This arm carries one drive wheel of a delivery robot and lets it rise and fall. Measured back from the wheel's axle and up from the floor, its pivot is at (−110, 45): two flanged bushes, pressed into an H7 bore, 14 mm outside with 1 mm flanges, in a fork 22.4 mm wide. The wheel's fixed axle, at (0, 82.5), is 16 mm thick with a flat 7 mm below its centre; a 54 mm long cap presses on the flat from below with two M6 screws 30 mm apart. A spring seat, 28 mm across with a central M4 screw, stands at (0, 105). A 30 × 3 mm anti-roll bar is screwed on from below at −67, with its mid-plane at 45 and two M5 screws 16 mm apart. Rubber stops, 12 mm across, at +54 have their faces at heights 106 and 174, and must end the swing at 5.6° down and 8.2° up. The tyre, 40 mm outboard, pushes up with 460 N when one wheel is fully up and the other fully down. Yearly need: 3,000.

Everything lies in one plane, so the arm is a flat profile milled from 6061-T6 plate. With 20 mm of thickness and two 1 mm flanges it fills the fork to 0.4 mm of play.

The axle sits in a slot that is open below and round at the top. The arm's foot ends 0.3 mm above the axle's flat, so the cap bears on the flat and not on the arm. That clamps the axle and keeps it from turning.

The bar's seat is at 46.5 mm, which puts the bar's mid-plane level with the pivot. The tail's two faces are drawn at the ends of the swing and turned back, so each lands square on its rubber. The tail's outer corner is sharp, and with the R6.5 of the other corners the upper flat would end 1.3 mm behind the rubber's centre and miss about a third of the rubber. That corner is therefore R3, which carries the flat to 7 mm, 1 mm past the rubber's rim.

The flat under the spring seat runs to an inside corner 19.5 mm behind the axle. The corner's radius takes up 5.2 mm, so the flat ends at 14.3 mm, just past the seat's rim at 14 mm. With the corner at 18 mm the flat would end at 13.0 mm, and the rim would ride 0.08 mm up the radius. Moving the corner back alone would thin the neck of the tail from 10.1 to 9.3 mm, so the neck's rear face lies 1 mm further back too, which makes the neck 10.2 mm. The lower flat still begins 9.3 mm ahead of its rubber's centre, clear of the rim at 6 mm.

The tyre's offset twists the arm with 460 × 40 = 18.4 N m. At the neck behind the pivot, about 19 × 20 mm, that is some 12 MPa. Outline corners are R6.5 but for the tail's R3, which is an outside corner, so a 12 mm cutter can follow them all. The bush bore has a 0.4 mm chamfer at each end.

The model, in CadQuery:

```python
"""Suspension arm."""

import math
import cadquery as cq

WHEEL_D = 165
AXLE_D = 16
AXLE_FLAT = 7
AXLE_Z = WHEEL_D / 2
ARM_T = 20
ARM_L = 110
PIVOT_Z = 45
ARM_DROOP, ARM_BUMP = 5.6, 8.2  # the wheel drops 11 into a dip, and rises 15 onto a sill
ROLL_BAR, ROLL_BAR_Y, ROLL_BAR_SCREWS = (30, 3), -67, 16  # a flat torsion bar from arm to arm, 7 N/mm between the wheels, holds the body upright
PIVOT_BUSH = (12, 14, 9, 20)
SEAT_Z = 105
CAP = (54, 10)
CAP_SCREW_Y = 15
STOP_Y, STOP = 54, (12, 5)
PLATE_Z = 95
PLATE_T = 6
PLATE_TOP = PLATE_Z + PLATE_T
TOWER_T = 4
TOWER_TOP = 183
SIDES = (1, -1)


def sin(a):
    return math.sin(math.radians(a))


def cos(a):
    return math.cos(math.radians(a))


def rotated(point, about, angle):
    x, y = point[0] - about[0], point[1] - about[1]
    return about[0] + x * cos(angle) - y * sin(angle), about[1] + x * sin(angle) + y * cos(angle)


PIVOT = (-ARM_L, PIVOT_Z)
LIP_Z = TOWER_TOP - TOWER_T
ARM_FOOT, ARM_R, ARM_THREADS = AXLE_Z - AXLE_FLAT + 0.3, 6.5, (14, 10, 15)
TAIL_R = 3  # the tail's sharp outer corner; ARM_R there would cut the upper flat short of its stop's rim
ROLL_BAR_SEAT = PIVOT_Z + ROLL_BAR[1] / 2  # the bar lies in a plane with the pivots, so that it is never bent on edge


def arm_blank():
    """Seen from +x. The tail's two faces lie flat on their stops at the ends of the swing."""
    low = [rotated((STOP_Y + d, PLATE_TOP + STOP[1]), PIVOT, ARM_DROOP) for d in (-15, 18)]
    high = [rotated((STOP_Y + d, LIP_Z - STOP[1]), PIVOT, -ARM_BUMP) for d in (12, -14)]
    (y, z), half = PIVOT, CAP[0] / 2
    bar_seat = [(ROLL_BAR_Y - s * (ROLL_BAR[0] / 2 + 6), ROLL_BAR_SEAT) for s in SIDES]
    points = [(y - 13, z - 13), (y + 12, z - 13), *bar_seat, (-half - 6, ARM_FOOT), (half + 4, ARM_FOOT), *low, *high,
              (half - 1, SEAT_Z + 30), (half - 7.5, SEAT_Z), (-half, SEAT_Z), (y + 4, z + 13), (y - 13, z + 13)]  # half - 7.5 keeps the corner's radius clear of the spring seat
    corners = cq.selectors.ParallelDirSelector(cq.Vector(1, 0, 0))
    tail = cq.selectors.NearestToPointSelector((0, *high[0]))
    axle_slot = (
        cq.Workplane("YZ")
        .center(0, AXLE_Z - 10)
        .slot2D(20 + AXLE_D, AXLE_D, 90)
        .extrude(ARM_T, both=True)
    )
    return (
        cq.Workplane("YZ")
        .polyline(points).close()
        .extrude(ARM_T / 2, both=True)
        .edges(corners - tail).fillet(ARM_R)
        .edges(tail).fillet(TAIL_R)
        .cut(axle_slot)
    )


arm = (
    arm_blank()
    .cut(cq.Workplane("YZ").pushPoints([PIVOT]).circle(PIVOT_BUSH[1] / 2).extrude(ARM_T, both=True))
    .edges()
    .filter(lambda e: e.geomType() == "CIRCLE" and abs(e.radius() - PIVOT_BUSH[1] / 2) < 0.01)
    .chamfer(0.4)
)
arm = arm.cut(
    cq.Workplane("XY", origin=(0, 0, ARM_FOOT))
    .pushPoints([(0, s * CAP_SCREW_Y) for s in SIDES])
    .circle(6 / 2)
    .extrude(ARM_THREADS[0])
)
arm = arm.cut(
    cq.Workplane("XY", origin=(0, 0, SEAT_Z - ARM_THREADS[1]))
    .circle(4 / 2)
    .extrude(ARM_THREADS[1])
)
arm = arm.cut(
    cq.Workplane("XY", origin=(0, 0, ROLL_BAR_SEAT))
    .pushPoints([(0, ROLL_BAR_Y + s * ROLL_BAR_SCREWS / 2) for s in SIDES])
    .circle(5 / 2)
    .extrude(ARM_THREADS[2])
)

result = arm
```
